This is the bed of a desktop dispensing robot (400 a year), under a table that moves 6.5 kg over 200 mm while its screw pushes with up to 250 N. From the bed's top, its centre line and the rear panel's outer face (y = 0, panel 2 mm thick), two rails 12 mm wide and 320 long, with M3 holes at 25 pitch, stand at x = ±45, centred on y = 237, feet 11 down; the screw's three supports stand 67 down on feet 42 wide, with M4 threads at x = ±13, y = 30, 298 and 348, beside a 56.4 mm square motor and a sensor (M3, x = ±9.5, y = 281) whose lead leaves downward. Side frames begin at x = ±137.5, with ledges 12 down that take M4 screws (y = 22, 140, 262, 335, 372 and 397) and 5 mm pins (y = 70 and 315) at x = ±131; electronics plates hang on M4 studs at x = ±58, 18 down (y = 43 and 352, at x = 58 also 245), and the nose starts at y = 410.

Everything the bed carries runs front to back, so one extruded 6063-T6 section, 408 mm long, can form it all. Cutting it from solid would waste most of a 22 kg block.

A trough 62 mm wide takes the 56.4 mm motor with 2.8 mm on each side. Its floor is 6 mm thick, and the supports are screwed on from below. The rail shelves are 7 mm thick under the rails, enough for full M3 threads.

The profile carries 1.5 mm of stock on the rail seats and in the trough. These seats and both edges are milled in one set-up, so screw and rails come out parallel. Only one rail gets a shoulder, 1.5 mm high; the other has 1 mm of room beside it and is set by the table.

The edges are 12 mm thick for M4 threads and pins 6.5 mm deep, while the sheet between edge and shelf is only 3.5 mm. A slot in the trough floor passes the sensor's plug.

The model, in CadQuery:

```python
"""Deck."""

import cadquery as cq

SIDES = (-1, 1)
PITCH = {2: 0.4, 3: 0.5, 4: 0.7, 6: 1}
CLEAR = {2: 2.4, 3: 3.4, 4: 4.5, 6: 6.6}
DOWEL_D = 5
DOWEL_DEPTH = 6.5
LEAD_IN = 0.5
GAP = 0.2
TABLE_Y = 352
WIDTH, BASE_H, FOOT_H, PANEL_T, SEAM_Y = 325, 117, 10, 2, 410
HALF, DECK_Z = WIDTH / 2, FOOT_H + BASE_H
COLUMN_W = 25
OPENING = HALF - COLUMN_W
DECK_T = 3.5
LEDGE_TOP, LEDGE_UNDER, LEDGE_X, DECK_DOWELS_Y = -12, -18, 131, (70, 315)
STOCK, EDGE_STOCK = 0.5, 1.2  # milled off the extrusions where they meet
DECK_SCREWS_Y = (22, 140, 262)
TIE_SCREWS_Y = (372, 397)
COVER_W = 130
SADDLE_Z = DECK_Z + 2
NUT_Y = -90
BRACKET_T = 20
GUIDE_12 = (12, 8, 13, 27, 25, 20)
Y_RAIL_L = 320
Y_RAIL_X = 45
Y_RAIL_Y = 237
Y_RAIL_Z = SADDLE_Z - GUIDE_12[2]
SPAN = 256
AXIS_H = 38
SEAT_W = 42
SEAT_DEPTH = 1.5
FIXED_T = 16
END_T = 8
MOUNT_T = 8
FOOT_SCREW_X = 13
Y_MOTOR_AT = 62
Y_FIXED_Y, Y_AXIS_Z, TROUGH_HALF, TROUGH_T = 290, 98, 31, 6
TROUGH_Z = Y_AXIS_Z - AXIS_H
SENSOR_PITCH = 19
SENSOR_WAY_X, SENSOR_WAY = -17, (8, 12)  # the plug of the Y sensor passes the deck here
FLAG_Y = -13
FLAG_RECESS = 4
SHELF_X = 58
CHASSIS_ROWS = {-1: (43, 352), 1: (43, 245, 352)}
BOND_Y = 335


def rail_holes(guide, length):
    count = int((length - 20) // guide[4]) + 1
    return [(k - (count - 1) / 2) * guide[4] for k in range(count)]


Y_SENSOR_Y = TABLE_Y + NUT_Y + BRACKET_T / 2 - FLAG_RECESS - FLAG_Y


def block(x, y, z):
    """A box between two values on each axis."""
    size = [abs(b - a) for a, b in (x, y, z)]
    return cq.Workplane("XY", origin=(sum(x) / 2, sum(y) / 2, sum(z) / 2)).box(*size)


def about(size, middle=0):
    return middle - size / 2, middle + size / 2


def tapped(part, size, depth, face, points):
    """Tapped holes; the core is drilled two pitches deeper."""
    part = part.copyWorkplane(face).pushPoints(points).hole(size, depth)
    return part.copyWorkplane(face).pushPoints(points).hole(size - PITCH[size], depth + 2 * PITCH[size])


def deck_section():
    """As extruded, with stock on the rail seats, in the trough, on the edges and under them, where they rest on the side frames' ledges."""
    shelf, floor, edge = Y_RAIL_Z - DECK_Z, TROUGH_Z - DECK_Z, OPENING - GAP + EDGE_STOCK
    points = [(TROUGH_HALF, floor + SEAT_DEPTH), (TROUGH_HALF, shelf + SEAT_DEPTH), (COVER_W / 2 - 4, shelf + SEAT_DEPTH), (COVER_W / 2 - 4, 0),
              (edge, 0), (edge, LEDGE_TOP - STOCK), (LEDGE_X - 5, LEDGE_TOP - STOCK), (LEDGE_X - 5, -DECK_T), (COVER_W / 2, -DECK_T),
              (COVER_W / 2, LEDGE_UNDER), (TROUGH_HALF + DECK_T, LEDGE_UNDER), (TROUGH_HALF + DECK_T, floor - TROUGH_T)]
    return points + [(-x, z) for x, z in reversed(points)]


Y_RAIL_SCREWS = [(s * Y_RAIL_X, Y_RAIL_Y + y) for s in SIDES for y in rail_holes(GUIDE_12, Y_RAIL_L)]
Y_SUPPORT_SCREWS = [(s * FOOT_SCREW_X, Y_FIXED_Y + y) for s in SIDES for y in (-SPAN - END_T / 2, FIXED_T / 2, Y_MOTOR_AT - MOUNT_T / 2)]
Y_SEATS = ((TROUGH_HALF - 1, Y_RAIL_X + GUIDE_12[0] / 2), (-Y_RAIL_X - GUIDE_12[0] / 2 - 1, 1 - TROUGH_HALF))  # only the master rail has a shoulder

# faces to drill from; those underneath look down and take their points as (y, x)
rail_seat = cq.Workplane("XY", origin=(0, 0, Y_RAIL_Z - DECK_Z))
trough = cq.Workplane("XY", origin=(0, 0, TROUGH_Z - DECK_Z))
ledge = cq.Workplane("YX", origin=(0, 0, LEDGE_TOP))
underside = cq.Workplane("YX", origin=(0, 0, LEDGE_UNDER))

deck = cq.Workplane("XZ", origin=(0, PANEL_T, 0)).polyline(deck_section()).close().extrude(PANEL_T - SEAM_Y)
for across in Y_SEATS:
    deck = deck.cut(block(across, (0, SEAM_Y), (Y_RAIL_Z - DECK_Z, 0)))
deck = deck.cut(block(about(SEAT_W), (0, SEAM_Y), (TROUGH_Z - DECK_Z, 0)))
for s in SIDES:
    deck = deck.cut(block((s * (OPENING - GAP), s * HALF), (0, SEAM_Y), (LEDGE_UNDER, 0)))
    deck = deck.cut(block((s * (LEDGE_X - 6), s * HALF), (0, SEAM_Y), (LEDGE_UNDER, LEDGE_TOP)))

deck = tapped(deck, 3, 7, rail_seat, Y_RAIL_SCREWS)
deck = deck.copyWorkplane(trough).pushPoints(Y_SUPPORT_SCREWS).hole(CLEAR[4], TROUGH_T)
deck = tapped(deck, 3, TROUGH_T, trough, [(s * SENSOR_PITCH / 2, Y_SENSOR_Y) for s in SIDES])
sensor_way = (
    cq.Workplane("XY", origin=(SENSOR_WAY_X, Y_SENSOR_Y, TROUGH_Z - DECK_Z))
    .rect(*SENSOR_WAY)
    .extrude(-TROUGH_T)
    .edges("|Z")
    .fillet(2.25)
)
deck = deck.cut(sensor_way)

# reamed dowel holes, H7, with a lead-in
deck = (
    deck.copyWorkplane(ledge)
    .pushPoints([(y, s * LEDGE_X) for s in SIDES for y in DECK_DOWELS_Y])
    .cskHole(DOWEL_D, DOWEL_D + 2 * LEAD_IN, 90, DOWEL_DEPTH)
)
deck = tapped(deck, 4, 8.5, underside, [(y, s * SHELF_X) for s in SIDES for y in CHASSIS_ROWS[s]])
deck = tapped(deck, 4, 8.5, ledge, [(y, s * LEDGE_X) for s in SIDES for y in (*DECK_SCREWS_Y, BOND_Y, *TIE_SCREWS_Y)])

result = deck
```
